A plastic cap closes the service opening in a robot's cast aluminium wrist, and the joint between them must keep out dust and hose water. The casting offers a flat rim 17 mm wide, whose outer edge is an oval of about 172 x 147 mm. From the oval's centre, with its long axis at 0°, four M4 screws sit 9 mm inside that edge at 0, 108, 180 and 252°. Round each screw the cap has a pad 7.5 mm across that rests on the casting and holds the cap 1 mm off it, and a boss 14.5 mm across that ends level with the cap's edge. That edge is only about 3 mm wide. The cap is thin plastic and must not be bowed by the seal. It is opened now and then for service. Make 100 a year.

With a 1 mm gap and a thin cap, the seal has to be soft, so I use closed-cell EPDM foam: it yields under little force and does not soak up water. Sheet 1.5 mm thick is squeezed to 1 mm, a third of its thickness, and the cap's pads stop it there.

The ring covers nearly the whole width of the 17 mm rim. The cap's edge needs only the outer few millimetres, but the bosses reach 9 + 7.25 = 16.25 mm inward and must also land on foam. Water can run down past a screw head, and the foam under the boss keeps it from the inside.

Four 8.3 mm holes clear the 7.5 mm pads, which leaves a band about 3 mm wide under each boss. The outer edge stays 0.2 mm inside the rim so that no foam shows.

The ring is laser cut flat, which needs no die at 100 a year.

The model, in CadQuery:

```python
"""Wrist gasket."""

import math
import cadquery as cq

WRIST_OFFSET = 185
J5_SEAM = 104
J6_SEAM = 120
BALL = 74
LEG = (BALL, 58.5, J6_SEAM)  # radius at the ball, radius at the seam, length
BARREL = (BALL, 57.8, WRIST_OFFSET - J5_SEAM)
BLEND = 12
CAP_SLANT = 44
CAP_OFFSET = 7
CAP_SCREWS = (0, 108, 180, 252)
CAP_SCREW_INSET = 9
GASKET_FREE = 1.5
CAP_PAD = 7.5
RIM_WIDTH = 17


def off_leg(leg, x, y, z):
    """How far a point lies outside a leg that ends in a ball, and in which direction."""
    ball, end, length = leg
    taper = (end - ball) / length
    t = max(x + taper * math.hypot(y, z) / math.sqrt(1 - taper ** 2), 0)
    far = math.hypot(x - t, y, z) or 1e-9
    return far - (ball + taper * t), ((x - t) / far, y / far, z / far)


def off_skin(x, y, z):
    """How far a point lies outside the link: its leg and its barrel, blended in the crotch."""
    a, m = off_leg(LEG, x, y, z)
    b, n = off_leg(BARREL, y, x, z)
    blend = BLEND * (1 - m[0] * n[1] - m[1] * n[0] - m[2] * n[2]) + 1e-6
    return min(a, b) - max(blend - abs(a - b), 0) ** 2 / (4 * blend)


def skin_point(centre, way):
    """Where a line from inside reaches the skin."""
    (x, y, z), (i, j, k), low, high = centre.toTuple(), way.toTuple(), 0.0, 8.0
    while off_skin(x + i * high, y + j * high, z + k * high) < 0:
        low, high = high, high + 8
    for _ in range(16):
        t = (low + high) / 2
        low, high = (t, high) if off_skin(x + i * t, y + j * t, z + k * t) < 0 else (low, t)
    return centre + way * low


def cap_plane():
    """The cap's underside, facing out, with its origin in the middle of the opening and x toward the long leg."""
    c, s = math.cos(math.radians(CAP_SLANT)), math.sin(math.radians(CAP_SLANT))
    out, along = cq.Vector(-c, -s, 0), cq.Vector(s, -c, 0)
    start = out * CAP_OFFSET
    middle = (skin_point(start, along) + skin_point(start, along * -1)) * 0.5
    return cq.Plane(middle, along, out)


def rim_points(inset, angles=range(5, 360, 10)):
    """Points on the cap's plane, inset from its rim."""
    plane, points = cap_plane(), []

    def rim(angle):
        angle = math.radians(angle)
        way = plane.xDir * math.cos(angle) + plane.yDir * math.sin(angle)
        return plane.toLocalCoords(skin_point(plane.origin, way))

    for angle in angles:
        a, p, b = (rim(angle + e) for e in (-2, 0, 2))
        p = p + cq.Vector(0, 0, 1).cross(b - a).normalized() * inset
        points.append((round(p.x, 2), round(p.y, 2)))
    return points


outer, inner = rim_points(0.2), rim_points(RIM_WIDTH)
result = (
    cq.Workplane("XY")
    .spline(outer, periodic=True, parameters=list(range(len(outer) + 1)), makeWire=True)
    .spline(inner, periodic=True, parameters=list(range(len(inner) + 1)), makeWire=True)
    .pushPoints(rim_points(CAP_SCREW_INSET, CAP_SCREWS))
    .circle(CAP_PAD / 2 + 0.4)
    .extrude(GASKET_FREE)
)
```
